The lift's only plug sits in a small box on the side of its motor housing; please design the box, 300 a year. It takes the pull of people plugging and unplugging.

Its place on the housing is 55 mm long and 30 mm high, and it may stand out 20 mm. The housing has M2.5 threads 10 mm above and below the box's middle. Behind the box is a recess 44 x 14 mm, 6.5 mm deep, for slack leads. The connector is a nine-pin D-sub, fitted from outside, with 4-40 jack screws 25 mm apart; its body behind the flange is 19.8 x 10.6 mm. A circuit board, 44 x 13.4 x 1.6 mm, its corners rounded to 3 mm, sits 6.3 mm behind the flange, and the taller of its two plugs reaches 17.7 mm behind it. Four 1.5 mm motor leads come in at the motor's end, next to the housing. Dark finish.

Plugging forces go through the jack screws into the front wall, so that wall needs thread. I mill the box from 6061-T6 with a 3.5 mm front, which gives the 4-40 screws five turns and needs no loose nuts. It is anodised black.

The outside is 52 x 28 x 17 mm. The room inside, 46 x 14 mm, clears the board by 1 mm at the ends and 0.3 mm above and below. The taller plug stands 0.7 mm out of the open back, into the housing's recess, where the leads turn away.

Above and below the room the walls are 7 mm thick, because the two M2.5 fixing screws run through them from the front. Their heads sit in 1 mm spot faces beside the connector's flange, so the box comes off without unplugging anything inside first.

The motor's leads enter by a round-ended notch, 8 mm wide and 9 mm deep, open toward the housing. They can be laid in, already crimped into their plug.

The model, in FreeCAD:

```python
"""Connector box. Open toward the housing at z = 0; y points up, and the motor's end is at -x."""

import FreeCAD as App
import Part
from FreeCAD import Vector

BOX_L, BOX_H, BOX_T, BOX_R, BOX_EDGE, BOX_SCREW_Z, BOX_SPOT = 52, 28, 17, 1.5, 0.5, 10, 1
BOX_ROOM_L, BOX_ROOM_H, BOX_ROOM_DEEP, BOX_ROOM_R = 46, 14, 13.5, 3.2
NOTCH_W, NOTCH_DEEP = 8, 9
DSUB_PITCH = 25
DSUB_CUT_L = 20
DSUB_CUT_W = 11.2
DSUB_CUT_R = 2.6
JACK_D = 2.845
CLEAR = {2: 2.4, 2.5: 2.9, 3: 3.4, 4: 4.5, 5: 5.5}
CBORE = {2.5: 5, 3: 6, 4: 7.5, 5: 9}
SIDES = (-1, 1)


def rounded_box(length, width, height, radius):
    block = Part.makeBox(length, width, height, Vector(-length / 2, -width / 2, 0))
    upright = [e for e in block.Edges if e.BoundBox.ZLength > height / 2]
    return block.makeFillet(radius, upright)


box = rounded_box(BOX_L, BOX_H, BOX_T, BOX_R)
box = box.makeChamfer(BOX_EDGE, [e for e in box.Edges if e.CenterOfMass.z > BOX_T - 0.01])
box = box.cut(rounded_box(BOX_ROOM_L, BOX_ROOM_H, BOX_ROOM_DEEP, BOX_ROOM_R))

box = box.cut(rounded_box(DSUB_CUT_L, DSUB_CUT_W, BOX_T, DSUB_CUT_R))
for s in SIDES:
    box = box.cut(Part.makeCylinder(JACK_D / 2, BOX_T, Vector(s * DSUB_PITCH / 2, 0, 0)))

for s in SIDES:
    box = box.cut(Part.makeCylinder(CLEAR[2.5] / 2, BOX_T, Vector(0, s * BOX_SCREW_Z, 0)))
    box = box.cut(Part.makeCylinder(CBORE[2.5] / 2, BOX_SPOT, Vector(0, s * BOX_SCREW_Z, BOX_T - BOX_SPOT)))

x = -BOX_L / 2
a = Vector(x, -NOTCH_W / 2, 0)
b = Vector(x, NOTCH_W / 2, 0)
c = Vector(x, NOTCH_W / 2, NOTCH_DEEP - NOTCH_W / 2)
d = Vector(x, -NOTCH_W / 2, NOTCH_DEEP - NOTCH_W / 2)
notch = Part.Wire([
    Part.LineSegment(a, b).toShape(),
    Part.LineSegment(b, c).toShape(),
    Part.Arc(c, Vector(x, 0, NOTCH_DEEP), d).toShape(),
    Part.LineSegment(d, a).toShape(),
])
box = box.cut(Part.Face(notch).extrude(Vector(BOX_L / 4, 0, 0)))

result = box.removeSplitter()
Part.show(result)
```
